One cross pin turns the sliding spindle of a deburring holder. Going outward from the spindle axis, each side has the same neighbours: a 3.00 H6 hole to 5.5 mm, its mouth countersunk by 0.3 mm; a loose spacer from 5.5 to 10 mm; and a ball bearing of 3 mm bore from 10 to 13 mm. The bearing is kept on by a DIN 6799 clip, size 1.9, which is 0.5 mm thick. A cover closes the space at 14.8 mm. Each bearing pushes across the pin with 87 N at 11.5 mm. When the spindle reaches its outer stop, one spacer may take up to 200 N, at 9.1 mm. Spinning at 15,000 rpm throws bearing and spacer outward with up to 25 N a side. Fitters must get the pin in and out with hand tools. The yearly need is 1,500.

Bending decides the material. At the outer stop, 200 N on one spacer acts 3.9 mm outside the supported part of the hole, and a 3 mm pin has a section modulus of 2.62 mm³, so the stress is 200 x 3.9 / 2.62 = 298 MPa, or 364 MPa with the bearing's 87 N. Hardened shaft, bought ground to 2.99 mm, carries that easily and needs no further grinding along its length. Ordinary 3 mm h6 shaft won't do: it measures 2.994 to 3 mm, and a bearing's bore may be as small as 2.992 mm. It is cut off, and its ends are faced, chamfered and grooved.

At 2.99 mm the pin slips through the hole by hand. The clip grooves are 1.9 mm across and 0.55 mm wide. They begin 13.05 mm from the axis, which leaves the bearings 0.05 to 0.1 mm of play. They lie outside the loaded length, so they don't weaken it. Another 0.7 mm of pin beyond each groove backs the clip. The whole pin is 28.6 mm long and lies 0.5 mm clear of the cover at each end when centred.

The model, in CadQuery:

```python
"""Drive pin, built along Z from one end; the spindle axis crosses it at half its length."""

import cadquery as cq

edge_break = 0.3
pin_d = 3
pin_play = 0.01
pin_end = 0.7
roller_w = 3
roller_from_axis = 10
clip_groove_d = 1.9
clip_groove_w, clip_play = 0.55, 0.05
clip_from_axis = roller_from_axis + roller_w + clip_play
pin_l = 2 * (clip_from_axis + clip_groove_w + pin_end)


def band(inner_d, outer_d, start, length):
    """Ring that cuts a groove."""
    return (
        cq.Workplane("XY", origin=(0, 0, start))
        .circle(outer_d / 2)
        .circle(inner_d / 2)
        .extrude(length)
    )


pin = (
    cq.Workplane("XY")
    .circle((pin_d - pin_play) / 2)
    .extrude(pin_l)
    .edges("%CIRCLE")
    .chamfer(edge_break)
)
for start in (pin_end, pin_l - pin_end - clip_groove_w):
    pin = pin.cut(band(clip_groove_d, pin_d, start, clip_groove_w))

result = pin
```
